- Plug of a waste bottle cap: carries every port and stays still while a collar turns and clamps it on the bottle's rim (73 mm mean diameter) with 285 N.
- Datum: cap axis, z = 0 at the rim. Ports open at z = 42.
- Collar: bore 80.8 mm; shoulder from z 19 to 22 with a 61.8 mm opening; comes on from above, must stay captive.
- FKM O-ring 70 x 3 mm, to be kept from solvent.
- x -16: GL14 filter stem, sealing on its end, beneath a plug thread of 27 x 4.
- x 7.2: steel post, 7.6 mm land from z 31 to 42, M6 down to z 16; a 3 mm electrode passes below.
- x 21.2: 1/8 NPT hose barb.
- x -1.5 and 14, y ±21: 1/4-28 fittings for 3.2 mm tubes; 36° noses, tips 4.1 mm across at z 27.5.
- Methanol, acetonitrile, dilute acids; 5 to 40 °C.
- 3,000 a year.

The solvents and the turning collar both point to PTFE. It can't be injected, so I turn it and its filter port from rod and mill the other six ports, all parallel.

PTFE creeps, so the O-ring acts as a spring. It sits in a 2.4 mm groove, squeezed 20%, behind a 0.6 mm lip that touches the rim and shields it. A 1.5 mm slit to 59 mm diameter lets the lip bend over 7 mm, at about 1% strain.

The collar's shoulder runs in a 61.2 mm waist, 3.4 mm high, under a 63 mm head that catches it by 0.6 mm a side. The head's 1.5 mm edge radius leads the collar on.

The post's bore is reamed to 7.5 mm, 0.1 mm tight, so it seals at any angle. The capillary seats are 40°, so a 36° nose touches at its tip first. The filter port has a flat floor 28 mm down, around an 8 mm vent.

The model, in CadQuery:

```python
"""Core."""

from math import radians, tan
import cadquery as cq

UNF_D = 6.35
NPT_D = 10.24
NPT_TAPER = 1 / 16
GL14_D, GL14_PITCH = 14.1, 2.5  # DIN 168 GL14 nut thread, for the exhaust filter
STEM_D = 6
COLLAR_H, WALL = 62, 3
CORE_D, CORE_H, CORE_EDGE = 63, 42, 1.5  # the foot meets a rim that stands 3 to 18 above the neck's thread, with a turn or more engaged
CORE_TOP = 82
CORE_Z = CORE_TOP - CORE_H
FLANGE_D = 79.5
FLANGE_LEAD = 1.5
WAIST_D = 61.2
END_PLAY = 0.4
WAIST_TOP = COLLAR_H - CORE_Z
FLANGE_H = WAIST_TOP - WALL - END_PLAY
RING_BORE = 70
LIP_D, LIP_T, GROOVE_W = 78.5, 0.6, 2.4  # the lip keeps solvent off the ring, which bulges it; the B83 rim presses it flat, as drawn
LIP_ROOT_D, SLIT_W = 59, 1.5  # a slit behind the groove lets the lip flex without yielding
FILTER_X, POST_X, BARB_X = -16, 7.2, 21.2
FITTING_PLACES = [(x, y) for x in (-1.5, 14) for y in (-21, 21)]
RECESS_D, RECESS_MINOR, RECESS_PITCH, RECESS_DEPTH = 27, 25, 4, 12  # threaded for a blind plug
GL14_MINOR, GL14_DEPTH, VENT_D = 12.5, 16, 8  # from the recess's floor; the filter's stem seals on the port's floor
PORT_ROOT_W, PORT_ANGLE = 0.9, 60  # the form of both coarse threads, without its rounded root
PORT_RELIEF, PORT_RELIEF_W = 0.2, 4  # oversize and width of the relief between each thread and its floor
UNF_DEPTH, UNF_DRILL, SEAT_ANGLE, PASSAGE_D = 11, 5.5, 40, 3.4
NPT_DEPTH, NPT_DRILL = 10, 8.8
STEM_DEPTH, STEM_DRILL = 28, 5
POST_BORE, POST_SUNK = 7.5, 11  # reamed; grips the post all round, which seals and locks it however it is turned
POST_DRILL, POST_REAMED = 7.3, POST_SUNK - 0.5
NOSE_DEPTH = 14.5
NOSE_D = 4.1
SEAT_SLOPE = tan(radians(SEAT_ANGLE / 2))
SEAT_TOP = NOSE_DEPTH - (UNF_DRILL - NOSE_D) / 2 / SEAT_SLOPE
SEAT_BOTTOM = NOSE_DEPTH + (NOSE_D - PASSAGE_D) / 2 / SEAT_SLOPE


def half_section(*points):
    """The outline of a round feature, from (diameter, height) pairs."""
    return cq.Workplane("XZ").polyline([(d / 2, z) for d, z in points]).close()


def revolved(*points):
    """A round body about Z, from (diameter, height) pairs."""
    return half_section(*points).revolve(360, (0, 0, 0), (0, 1, 0))


def helical(pitch, turns, *points):
    """A right-handed ridge about Z, from the (diameter, height) pairs of its section."""
    path = cq.Wire.makeHelix(pitch, turns * pitch, points[0][0] / 2, center=cq.Vector(0, 0, points[0][1]))
    return half_section(*points).sweep(path, isFrenet=True)


def threaded_port(major, minor, pitch, depth):
    """The room of a blind port with a coarse thread, from its chamfered mouth down to its relief."""
    wide, relief = major + PORT_RELIEF, PORT_RELIEF_W - depth
    root, lead = PORT_ROOT_W / 2, (wide - minor) / 2
    mouth = root + lead * tan(radians(PORT_ANGLE / 2))
    turn = helical(pitch, 1, (major, -root), (major, root), (major - 2 * lead, mouth), (major - 2 * lead, -mouth))
    port = revolved((0, 0), (wide, 0), (minor, -lead), (minor, relief), (wide, relief), (wide, -depth), (0, -depth))
    for k in range(int(depth / pitch) + 1):
        port = port.union(turn.translate((0, 0, -k * pitch)))
    below = cq.Workplane("XY", origin=(0, 0, -depth)).circle(major).extrude(-pitch)
    return port.cut(below)


groove_top, slit_top = LIP_T + GROOVE_W, LIP_T + SLIT_W
capillary_port = revolved((0, 0), (UNF_D, 0), (UNF_D, -UNF_DEPTH), (UNF_DRILL, -UNF_DEPTH), (UNF_DRILL, -SEAT_TOP),
                          (PASSAGE_D, -SEAT_BOTTOM), (PASSAGE_D, -CORE_H), (0, -CORE_H))
hose_port = revolved((0, 0), (NPT_D, 0), (NPT_D - NPT_DEPTH * NPT_TAPER, -NPT_DEPTH), (NPT_DRILL, -NPT_DEPTH),
                     (NPT_DRILL, -CORE_H), (0, -CORE_H))
core = revolved(
    (0, 0), (LIP_D, 0), (LIP_D, LIP_T), (LIP_ROOT_D, LIP_T), (LIP_ROOT_D, slit_top), (RING_BORE, slit_top),
    (RING_BORE, groove_top), (FLANGE_D, groove_top), (FLANGE_D, FLANGE_H - FLANGE_LEAD),
    (FLANGE_D - 2 * FLANGE_LEAD, FLANGE_H), (WAIST_D, FLANGE_H),
    (WAIST_D, WAIST_TOP), (CORE_D, WAIST_TOP), (CORE_D, CORE_H), (0, CORE_H))
core = core.faces(">Z").edges().fillet(CORE_EDGE)
core = (
    core.faces(">Z").workplane(origin=(0, 0, CORE_H))
    .pushPoints([(FILTER_X, 0)]).hole(VENT_D)
    .pushPoints([(POST_X, 0)]).cboreHole(STEM_DRILL, STEM_D, STEM_DEPTH)
    .pushPoints([(POST_X, 0)]).cboreHole(POST_DRILL, POST_BORE, POST_REAMED, POST_SUNK)
)
recess = threaded_port(RECESS_D, RECESS_MINOR, RECESS_PITCH, RECESS_DEPTH)
filter_port = threaded_port(GL14_D, GL14_MINOR, GL14_PITCH, GL14_DEPTH)
core = core.cut(recess.translate((FILTER_X, 0, CORE_H)))
core = core.cut(filter_port.translate((FILTER_X, 0, CORE_H - RECESS_DEPTH)))
core = core.cut(hose_port.translate((BARB_X, 0, CORE_H)))
for x, y in FITTING_PLACES:
    core = core.cut(capillary_port.translate((x, y, CORE_H)))

result = core
```
